Please design the back and sides of the terminal space in a braking resistor. It also has to brace the floor against pulls on the cables.

Datum: top of the floor, centre line, front face of the chassis panel.

- A hat rail 93 long and 35 high is riveted through to the panel at ±40, 59 up. Its terminals are 48 high.
- An M4 earth bolt stands out of the panel at -4, 92 up. Its nut must tighten on the bare panel.
- The floor takes 4 mm rivets at ±60, 53 forward.
- A hood closes front and top: inner width 110, roof underside 103 up, front inner face 64 forward. M4 screws hold it from the sides, 61 up and 54 forward.
- Sleeved leads enter 95 up: one each side, 44 forward, and one more on the right, 13 forward. Their grommets need 10 mm holes in 1.5 sheet.

2,000 a year.

One folded sheet can be the box and the brace together. The back lies between rail and panel, so the rail's two rivets hold all three. It is 100 wide, which takes the 93 rail between the cheeks.

The cheeks are 63 deep and 70 high and end at the underside of the hood's roof. At the front, each runs down as a leg 20 wide, with a toe turned outward to the floor's rivet. The floor is thus held well in front of the panel, near the cables.

A 16 mm window in the back lets the earth nut sit on the bare chassis. The cheeks have 10 mm holes for the grommets and 7.1 holes for clinched standoffs, which bridge the gap to the hood's sides.

The grommets fix the sheet at 1.5 mm. It is galvanised DX51D, turret punched, folded and then tumbled, because leads and hands pass its edges.

The model, in CadQuery:

```python
"""Terminal tray. Back and cheeks of the terminal box, on two legs that brace the floor

The origin lies on the centre line and the panel's front face, at the lower edge of the back, 33 above the floor's top.
Constants that end in _Y and _Z count from the front and the foot of the whole unit.
"""

import cadquery as cq

THIN, THICK, HEAVY = 1, 1.5, 2
RIVET_HOLE = 4.2
PLAY = 0.5  # on each side, where the hood slides on; its screws draw the sheet in
COVER_Z = 37
PANEL_Y = 140
STANDOFF_D = 7.1
HOOD_W = 112
HOOD_Z = 143
HOOD_SCREW_Y = 86
HOOD_SCREW_Z = 100
HOOD_STANDOFF_L = 6
TRAY_H, TRAY_Y, LEG_W, TOE_X, TOE_RIVET_X = 70, 77, 20, 67, 60
GROMMET_HOLE = 10
POWER_GROMMET_Y, SIGNAL_GROMMET_Y, GROMMET_Z = 96, 127, 134
RAIL_Z = 98
RAIL_RIVETS = (-40, 40)
EARTH_X, EARTH_Z, EARTH_WINDOW = -4, 131, 16
SIDES = (-1, 1)
TRAY_W, TRAY_Z = HOOD_W - 2 * (THIN + PLAY + HOOD_STANDOFF_L - THICK), HOOD_Z - THIN - TRAY_H
FLOOR_Z = COVER_Z + HEAVY
TOE_RIVETS = [(s * TOE_RIVET_X, TRAY_Y + LEG_W / 2) for s in SIDES]
GROMMETS = [(-1, POWER_GROMMET_Y), (1, POWER_GROMMET_Y), (1, SIGNAL_GROMMET_Y)]

x, front, sole = TRAY_W / 2, TRAY_Y - PANEL_Y, FLOOR_Z - TRAY_Z

# Back and cheeks
tray = (
    cq.Workplane("XY", origin=(0, front, 0))
    .box(TRAY_W, -front, TRAY_H, centered=(True, False, False))
    .edges("|Z and >Y")
    .fillet(2 * THICK)
    .faces("<Y or |Z")
    .shell(-THICK)
)

# Legs
leg = (
    cq.Workplane("XZ", origin=(0, front + LEG_W, 0))
    .polyline(
        [
            (x - THICK, 0),
            (x - THICK, sole),
            (TOE_X, sole),
            (TOE_X, sole + THICK),
            (x, sole + THICK),
            (x, 0),
        ]
    )
    .close()
    .extrude(LEG_W)
    .edges("<X and <Z")
    .fillet(2 * THICK)
    .edges(cq.selectors.NearestToPointSelector((x, front + LEG_W / 2, sole + THICK)))
    .fillet(THICK)
)
tray = tray.union(leg).union(leg.mirror("YZ"))

# Hood screws
tray = tray.cut(
    cq.Workplane("YZ")
    .center(HOOD_SCREW_Y - PANEL_Y, HOOD_SCREW_Z - TRAY_Z)
    .circle(STANDOFF_D / 2)
    .extrude(TRAY_W, both=True)
)

# Rail rivets and earth window
tray = tray.cut(
    cq.Workplane("XZ")
    .pushPoints([(rivet_x, RAIL_Z - TRAY_Z) for rivet_x in RAIL_RIVETS])
    .circle(RIVET_HOLE / 2)
    .extrude(THICK)
)
tray = tray.cut(
    cq.Workplane("XZ")
    .center(EARTH_X, EARTH_Z - TRAY_Z)
    .circle(EARTH_WINDOW / 2)
    .extrude(THICK)
)

# Grommets
for s, y in GROMMETS:
    tray = tray.cut(
        cq.Workplane("YZ")
        .center(y - PANEL_Y, GROMMET_Z - TRAY_Z)
        .circle(GROMMET_HOLE / 2)
        .extrude(s * TRAY_W)
    )

# Toe rivets
tray = tray.cut(
    cq.Workplane("XY", origin=(0, 0, sole))
    .pushPoints([(rivet_x, y - PANEL_Y) for rivet_x, y in TOE_RIVETS])
    .circle(RIVET_HOLE / 2)
    .extrude(THICK)
)

result = tray
```
